The neutral of a four-pole busbar lies at one side of an insulating channel, while its 14 terminals, 71.2 mm apart, stand over the farther of two live poles, both to be cleared by 5 mm. With the channel's underside and mid-plane as datum, its 1.7 mm floor groove is at 1 mm height, 9.15 mm to the right, and leans 3.5° inward past a head with a catching lip (12 to 14.2 mm high, edge 7.7 mm right) on a plastic partition between it and the nearer live pole; the live poles are 1.5 mm thick, 2.85 mm right and left, with tops at 11.7 mm, and the forks stand 2.85 mm left with tips at 31.8 mm, the last 11 mm inside terminals that accept 12 mm width and a slot of 6.0 to 6.3 by 8.4 to 10 mm. It carries 80 A with at most 10 W lost, must resist a 20 N pull on a fork, and is made 60,000 times a year.

The crossing decides this part. A straight 20° slope from groove to forks would pass less than 4 mm from the nearer live pole. Each neck therefore climbs a 45° flank, 2.5 mm in run and rise, and crosses on a flat bridge at 18.2 mm. The bridge's underside is 5.75 mm above both live poles. Lower down, the barbs come within 3.5 mm of the nearer one, but the partition stands between, and the way through air over its head, 2.6 mm wide at the top, is nearly 6 mm.

The bend under the fork has a 1.2 mm inside radius and ends just below 20.2 mm, which leaves 11.6 mm of straight fork for the terminal. The flank's bends have 1.6 mm radii, with a short flat between them for the tools.

The comb is punched in one piece from 1.5 mm half-hard copper. Two bends are made in the die and the lower flank bend on a brake. The spine is 10.7 mm high, giving 16 mm² and about 8 W warm. Barbs 0.7 mm high, one under each neck, catch below the lip; the 20 N hold is to be tested.

The model, in CadQuery:

```python
"""Comb N."""

from math import radians, sin, tan
import cadquery as cq

MODULE = 17.8
FORK_W = 11
SLOT_W = 6.2
SLOT_DEPTH = 9
POLES = 4
FORKS = 14  # on each comb
FORK_STEP = POLES * MODULE
STRIP = 1.5  # half-hard copper
SPINE_H = 10.7  # 16 mm2 for 80 A
SPINE_END = 8  # a spine runs this far past the middle of its end forks
SPINE_L = (FORKS - 1) * FORK_STEP + 2 * SPINE_END
SPINE_R = 1.5  # rounded corners lead a spine in from the end
SPINE_LEAN = 3.5  # the outer spines lie along the walls
BARB_D = 3  # half-sheared out of the spine under each neck; it snaps under a head's lip
BARB_H = 0.7
PIT_R = 0.2  # the punch's edge, in the pit behind a barb
NECK_W = 7.5
FLARE_H = 2.2  # a neck flares into its spine within this height
FLARE_R = 2
ROOT_Z = 20.2  # the forks are flat from here up
SHOULDER_Z = 24.4
SHOULDER_R = 10
TIP_Z = 31.8
TIP_R = 1
HEEL_R = 1.2  # inside the bend under a fork, 0.8 x the strip
BRIDGE_Z = 18.2
FLANK = 2.5  # run and drop of the neutral's 45 degree flank
FLANK_R = 1.6
WALL = 1
MOUTH_Z = 12.5  # the channel's heads bear on the necks up to here; above is the lead-in
HEAD_W = 4.2
HEAD_RETURN = 0.1  # a spread head is back by this much at the next neck
SLOT_PITCH = HEAD_W + STRIP  # as fitted, the heads space the combs
INNER_X = SLOT_PITCH / 2
OUTER_X = INNER_X + SLOT_PITCH - HEAD_RETURN
FORK_X = -INNER_X  # all forks stand over the second slot
FORK_PLACES = [(i - (FORKS - 1) / 2) * FORK_STEP for i in range(FORKS)]  # from the middle of a comb
BARB_Y = SPINE_H - BARB_D / 2  # above the spine's lower edge


def outer_x(z):
    """Middle of a leaning outer spine at height z."""
    return OUTER_X + (MOUTH_Z - z) * tan(radians(SPINE_LEAN))


def both_sides(side):
    """An outline from one half of it."""
    return [*side, *[(-x, *rest) for x, *rest in reversed(side)]]


FOOT_Z = WALL + STRIP / 2 * sin(radians(SPINE_LEAN))
HIP_Z = BRIDGE_Z - FLANK
ROOT = (FORK_X, ROOT_Z)
NECK = [
    (outer_x(FOOT_Z), FOOT_Z),
    (outer_x(HIP_Z), HIP_Z),
    (outer_x(HIP_Z) - FLANK, BRIDGE_Z),
    (FORK_X, BRIDGE_Z),
    ROOT,
]


def spine_plane():
    """Middle plane of a spine: x runs along the bar, y up from its lower edge, z toward the profile's middle."""
    foot, top = [cq.Vector(x, 0, z) for x, z in NECK[:2]]
    along = cq.Vector(0, -1, 0)
    return cq.Plane(origin=foot, xDir=along, normal=along.cross(top - foot))


def tooth():
    """One neck with its fork."""
    # the strip's two faces, mitred at the bends
    corners = [cq.Vector(x, z, 0) for x, z in NECK]
    runs = [(b - a).normalized() for a, b in zip(corners, corners[1:])]
    normals = [cq.Vector(-d.y, d.x, 0) for d in runs]
    mitres = [
        (m + n) * (STRIP / 2 / (1 + m.dot(n)))
        for m, n in zip([normals[0], *normals], [*normals, normals[-1]])
    ]
    left = [p + m for p, m in zip(corners, mitres)]
    right = [p - m for p, m in zip(corners, mitres)]
    neck = (
        cq.Workplane("XZ", origin=(0, NECK_W / 2, 0))
        .polyline([(p.x, p.y) for p in left + right[::-1]])
        .close()
        .extrude(NECK_W)
    )
    for inside, outside, r in (
        (left[1], right[1], FLANK_R),
        (left[2], right[2], FLANK_R),
        (right[3], left[3], HEEL_R),
    ):
        for p, radius in ((inside, r), (outside, r + STRIP)):
            neck = neck.edges(cq.selectors.NearestToPointSelector((p.x, 0, p.y))).fillet(radius)

    slot = (
        cq.Workplane("YZ", origin=(FORK_X - STRIP, 0, 0))
        .center(0, TIP_Z)
        .slot2D(2 * SLOT_DEPTH, SLOT_W, 90)
        .extrude(2 * STRIP)
    )
    fork = (
        cq.Workplane("YZ", origin=(FORK_X - STRIP / 2, 0, 0))
        .polyline(both_sides([(NECK_W / 2, ROOT_Z), (FORK_W / 2, SHOULDER_Z), (FORK_W / 2, TIP_Z)]))
        .close()
        .extrude(STRIP)
        .edges("|X").edges(">>Z[1]").fillet(SHOULDER_R)
        .cut(slot)
        .edges("|X").edges(">Z").fillet(TIP_R)
    )
    return neck.union(fork)


plane = spine_plane()
spine = (
    cq.Workplane("XY")
    .box(SPINE_L, SPINE_H, STRIP, centered=(True, False, True))
    .pushPoints([(x, SPINE_H) for x in FORK_PLACES])
    .box(NECK_W, 2 * FLARE_H, STRIP)
)
spine = spine.edges("|Z").edges(">>Y[1]").edges("not (<X or >X)").fillet(FLARE_R)
spine = spine.edges("|Z").edges("<X or >X").fillet(SPINE_R)
comb = cq.Workplane(obj=spine.val().moved(plane.location))

one_tooth = tooth()
for y in FORK_PLACES:
    comb = comb.union(one_tooth.translate((0, y, 0)))

barb_places = [(x, BARB_Y) for x in FORK_PLACES]
barbs = (
    cq.Workplane(plane)
    .workplane(offset=STRIP / 2)
    .pushPoints(barb_places)
    .circle(BARB_D / 2)
    .extrude(BARB_H)
)
pits = (
    cq.Workplane(plane)
    .workplane(offset=-STRIP / 2)
    .pushPoints(barb_places)
    .circle(BARB_D / 2)
    .extrude(BARB_H)
    .faces(cq.selectors.DirectionMinMaxSelector(plane.zDir, True))
    .edges()
    .fillet(PIT_R)
)

result = comb.union(barbs).cut(pits)
```
